- Job: seal thirteen cables where they pass from a robot's connector box into its open, wet base, and hold them still.
- Wall: cast iron, 10 mm thick, with a plain round hole of 64 mm. The bush is pushed in from the box side.
- Cables: two of 9 mm, one of 8, three of 7 and seven of 6. Their plugs are already on and don't fit through a close hole.
- Beyond the wall the cables twist as the robot turns; none of that may reach the plugs.
- Sealing: IP67 on the box side. Some gear oil may be about.
- Quantity: 1,500 a year.

Since the plugs are on, each cable has to enter from the side. I put the thirteen holes on one circle of 44 mm and cut a 0.5 mm slit from each to the rim. The thinnest web, between the 8 and 9 mm cables, is then 1.5 mm.

The wall does the clamping. The body is 68 mm at the flange and 67.4 at the far side of the wall, in a hole of 64. That takes at least π/4 × (67.4² − 64²) = 351 mm² off its section, and rubber keeps its volume. The slits use up 53 mm² and the play round the cables, whose holes are 0.4 mm wide at the far side of the wall, another 56; the other 242 squeeze the cables and bulge out at the ends. A nose tapering to 63 mm starts it in the hole, and a 74 mm flange, 3 thick, stops it.

NBR stands oil. It is pressed in a mould, and the cable holes taper by 0.8° a side so the core pins draw out.

The model, in FreeCAD:

```python
"""Harness bush."""

import math

import FreeCAD as App
import Part
from FreeCAD import Vector


def polar(r, angle):
    return r * math.cos(math.radians(angle)), r * math.sin(math.radians(angle))


LANES = {1: ((2, -1), (1, -1)), 2: ((2, 1), (2, 0)), 3: ((1, 1), (1, 0)), 4: ((0, 1), (-1, 1)), 5: ((0, -1), (0, 0)), 6: ((-1, 0), (-1, -1))}  # power, resolver
POWER_D, SIGNAL_D, CUSTOMER_LANE = (9, 9, 8, 7, 7, 7), 6, (0.5, -2)
BUNDLE = {CUSTOMER_LANE: SIGNAL_D, **{lane: d for lanes, power in zip(LANES.values(), POWER_D) for lane, d in zip(lanes, (power, SIGNAL_D))}}
BOX_WALL = 10
BULKHEAD_HOLE = 64
BUSH_R, BUSH_SLIT, BUSH_LIP = 22, 0.5, 3
BUSH_ANGLES = {lane: 360 * (k + 0.5) / len(BUNDLE) - 180 for k, lane in enumerate(sorted(BUNDLE, key=lambda lane: math.atan2(-lane[1], lane[0] - 0.5)))}


def boss(x, y, z, d, height, draft):
    """A round boss with draft, d wide at its top."""
    less = height * math.tan(math.radians(draft))
    return Part.makeCone(d / 2 - less, d / 2, height, Vector(x, y, z))


hole = BULKHEAD_HOLE
radius = BUSH_R
cables = [(angle, lane) for lane, angle in BUSH_ANGLES.items()]

r, low, high = hole / 2, -BUSH_LIP, BOX_WALL + 4
lip = Part.makeCone(r + 5, r + 4.8, BUSH_LIP, Vector(0, 0, low))
plug = Part.makeCone(r + 2, r + 1.7, BOX_WALL)
nose = Part.makeCone(r + 1.7, r - 0.5, high - BOX_WALL, Vector(0, 0, BOX_WALL))
bush = lip.fuse(plug).fuse(nose)

for angle, lane in cables:
    x, y = polar(radius, angle)
    bush = bush.cut(boss(x, y, low, BUNDLE[lane] + 0.5, high - low, 0.8))
    slit = Part.makeBox(18, BUSH_SLIT, high - low, Vector(radius, -BUSH_SLIT / 2, low))
    bush = bush.cut(slit.rotated(Vector(0, 0, 0), Vector(0, 0, 1), angle))

result = bush.removeSplitter()
Part.show(result)
```
